A rolling welding table's frame is closed at each end by this member, which ties four lengthwise beams together between two corner legs. Measure from mid-length.

- Side beams, 60 wide and 100 high with 8 mm corner radii, meet it on upright 45° planes starting at the outer corners, 822 apart.
- Two inner beams, also 60 x 100, butt on its inner face at ±127, flush above and below.
- Plate seats, 25 wide, stand on top at ±127 and ±381.
- Underneath, leg connectors cover 145 mm from each outer corner, and 60 mm wide pads lie at ±127. The leg axes are at ±372.

One inner beam can bring 2,450 N; allow 0.06 mm of sag there. A corner wheel may take an 800 N knock, 1,037 mm below the member's centreline. The joined frame goes through a stress-relief furnace, then works in grinding dust. We need 2,000 a year.

The side beams set the outline, so I use rectangular tube, 100 x 60, standing on edge. It is S235, which saws and welds easily. Both ends are sawn at 45°, leaving 822 mm along the outer side and 702 along the inner. Welded to the side beams, the mitres leave no open tube end for dust.

Stiffness sets the wall. With 4 mm the second moment of area is 1.526 million mm⁴. One inner beam's load, 245 mm from the nearer leg and 499 from the other, gives 2,450 x 245² x 499² / (3 x 210,000 x 1,526,000 x 744) = 0.05 mm. A 3 mm wall would give 0.07, over the limit.

If the member takes the whole knock in bending, it sees 800 x 1,037 / 30,500 = 27 N/mm², well within S235.

Welding seals the hollow, so a 6 mm vent lets hot air out in the furnace. It is in the underside, 206 mm from the middle, between a pad and a leg connector.

The model, in build123d:

```python
"""End member."""

from build123d import *

INCH = 25.4
GRID = 2 * INCH
BEAMS, BEAM_PITCH = 4, 5 * GRID
TUBE_W, TUBE_H, TUBE_R = 60, 100, 8
TUBE_WALL, VENT_D = 4, 6
FRAME_W = (BEAMS - 1) * BEAM_PITCH + TUBE_W
UP = (Align.CENTER, Align.CENTER, Align.MIN)


def vent_x(length):
    return round(length / 4)


length = FRAME_W
mitred = True

with BuildPart() as tube:
    with BuildSketch(Plane.YZ):
        with Locations((0, TUBE_H / 2)):
            RectangleRounded(TUBE_W, TUBE_H, TUBE_R)
            RectangleRounded(TUBE_W - 2 * TUBE_WALL, TUBE_H - 2 * TUBE_WALL, TUBE_R - TUBE_WALL, mode=Mode.SUBTRACT)
    extrude(amount=length / 2, both=True)
    if mitred:
        for end in (-1, 1):
            split(bisect_by=Plane((end * length / 2, -TUBE_W / 2, 0), z_dir=(end, 1, 0)), keep=Keep.BOTTOM)
    with Locations((vent_x(length), 0, 0)):
        Cylinder(VENT_D / 2, TUBE_WALL, align=UP, mode=Mode.SUBTRACT)  # weld vent

result = tube.part
```
